- The face that steel plates are pushed against to set their cut length in a guillotine shear.
- Datum: the plates' underside at the middle of the machine, with the blade beam raised. Plates are up to 2500 mm wide and 3 to 16 mm thick.
- The bar hangs from the beam, and sinks and tilts with it.
- It must come within 20 mm of the cutting plane, under the upper blade. That blade's edge is 133 mm up at the middle and rises 3° to the right.
- It travels back to 800 mm from the cutting plane. On the way its right end passes under a guide roller of the frame, which lies 1213 to 1273 mm right of the middle, its underside 180 mm above the datum.
- Behind the bar runs a welded-on square tube, 60 × 5 mm, its middle 5 mm below the datum. Push rods hold the tube 750 mm to each side.
- Nothing may reach more than 90 mm below the datum, or it meets the chute at the end of the stroke.
- A plate's blow gives up to 5 kN, possibly at one end.
- 60 a year.

For short lengths the bar has to run in under the upper blade, so its top edge follows the blade's 3° slope, 12 mm below the edge. A level top would either hit the blade's low end or leave the face needlessly low at the other. From 840 mm right of the middle, the top runs level, 165 mm above the datum. So it passes 15 mm under the guide roller; had it kept climbing, it would reach 186 mm at the end and hit the roller.

It is laser-cut from 20 mm S235 and is 2500 mm long, so that the widest plate bears over its full width. The lower edge lies 70 mm under the plates, which covers the tube's height and stays above the chute.

The bar overhangs the push rods by 500 mm, so a blow at its end gives 5,000 × 500 = 2.5 kNm. At the left rod it is 152 mm high, and alone it would see 2,500,000 × 6 / (152 × 20²) = 247 MPa, more than S235 bears. Welded to the tube, the pair has a second moment of about 1.9 × 10⁶ mm⁴. The bar's face then sees some 27 MPa, and the tube's rear some 80 MPa.

CAD program (OpenSCAD, mm):

```openscad
// Stop bar. Its top edge follows the rake, so that it runs in under the upper blade.
// The origin is the middle of the lower edge, in the face that the plates meet, 70 mm below the plates' underside.
// EDGE_Z and STOP_Z are heights above the floor, where the plates' underside is at 780.

$fn = 96;

RAKE = 3;
EDGE_Z = 913; // middle of the upper cutting edge
STOP_L = 2500;
STOP_T = 20;
STOP_H = 235;
STOP_Z = 710;

function rise(run, angle) = run * tan(angle);

half = STOP_L / 2;
height = EDGE_Z - STOP_Z - 12;

module bar() {
    translate([0, STOP_T, 0])
        rotate([90, 0, 0])
            linear_extrude(height = STOP_T)
                polygon([
                    [-half, 0],
                    [half, 0],
                    [half, STOP_H],
                    [rise(STOP_H - height, 90 - RAKE), STOP_H],
                    [-half, height - rise(half, RAKE)]
                ]);
}

bar();
```
